A mast stage has two upright channel rails joined by a bent web round the back. At six heights, two flat U-shaped plates, 160 mm apart, stiffen it. Design the piece that closes the space between each pair on the inside.

Measure back from the rails' rear faces, and sideways from the mast's middle. The plates' inner edges are 340 mm out and 88 mm back, with 70 mm corner radii. The web's 8 mm sheet has its inner face 402 mm out and 127 back. The rails' rear flanges run from 340 to 410 out. Another stage slides inside. It reaches 330 mm out at the rails' rear faces, 316 out at 40 back, and 305 out at 83 back, where its corners have 38 mm radii.

When a load is reached sideways, a roller pushes on a rail with 29 kN, 100 mm ahead of its rear face, and tries to twist it open. Yearly need: 2,400.

At the rail's rear face, the twist is 29 kN x 0.1 m = 2.9 kN m. Plates and web alone are an open section; a band on the inside makes them a closed box.

I take 8 mm S355, cut as a strip 160 mm high and bent to a U that is 704 mm wide and 100 deep outside. Its ends meet the rails' rear flanges.

At the back, the middles of band and web are 35 mm apart. The web's middle lies 131 mm behind the rails' rear faces, so the push has a lever of 231 mm there. If these two took the whole moment, the band would carry 29 x 0.231 / 0.035 = 191 kN, or 150 MPa over 8 x 160 mm. S355 yields at 355 MPa.

The inner face lies 4 mm behind the plates' edges, which leaves a ledge for a fillet weld along both. The corners follow the plates with an inner radius of 74 mm, easy to bend in this thickness. The sliding stage keeps 9 mm behind it and at its rear corners, and 14 at each side.

The part in build123d (millimetres):

```python
"""Middle liner.

x is measured from the mast's middle and y points forward; the rails' rear faces lie at y = 1480. z starts at the liner's lower edge.
"""

import math
from build123d import *

RAIL = (200, 70, 20)
RAIL_Y = 1580
RAIL_REAR = RAIL_Y - RAIL[0] / 2
TIE_H = 200
TIE_T = 8
MIDDLE_TIE_INNER = (340, 1392, 70)
MIDDLE_TIE_T = 20


def outline(*corners):
    """A sketch with straight sides; a corner's third number is its radius."""
    with BuildSketch() as sketch:
        Polygon(*[c[:2] for c in corners], align=None)
        for corner in corners:
            if len(corner) > 2:
                fillet(sketch.vertices().sort_by_distance((*corner[:2], 0))[0], corner[2])
    return sketch.sketch


def folded(thick, *corners):
    """The section of a bent sheet: corners of one face, with that face's radii; the metal lies left of them."""
    points = [Vector(c[:2]) for c in corners]
    lefts = [Vector(a.Y - b.Y, b.X - a.X).normalized() for a, b in zip(points, points[1:])]
    other = []
    for corner, point, before, after in zip(corners, points, lefts[:1] + lefts, lefts + lefts[-1:]):
        spot = point + (before + after) * (thick / (1 + before.dot(after)))
        other.append((spot.X, spot.Y, *[r - math.copysign(thick, before.cross(after).Z) for r in corner[2:]]))
    return outline(*corners, *other[::-1])


def u_band(half, rear, front, thick, radius):
    return folded(thick, (-half, front), (-half, rear, radius), (half, rear, radius), (half, front))


(x, y, radius), back = MIDDLE_TIE_INNER, 4 + TIE_T
with BuildPart() as band:
    extrude(u_band(x + back, y - back, RAIL_REAR, TIE_T, radius + back), TIE_H - 2 * MIDDLE_TIE_T)

result = band.part
```
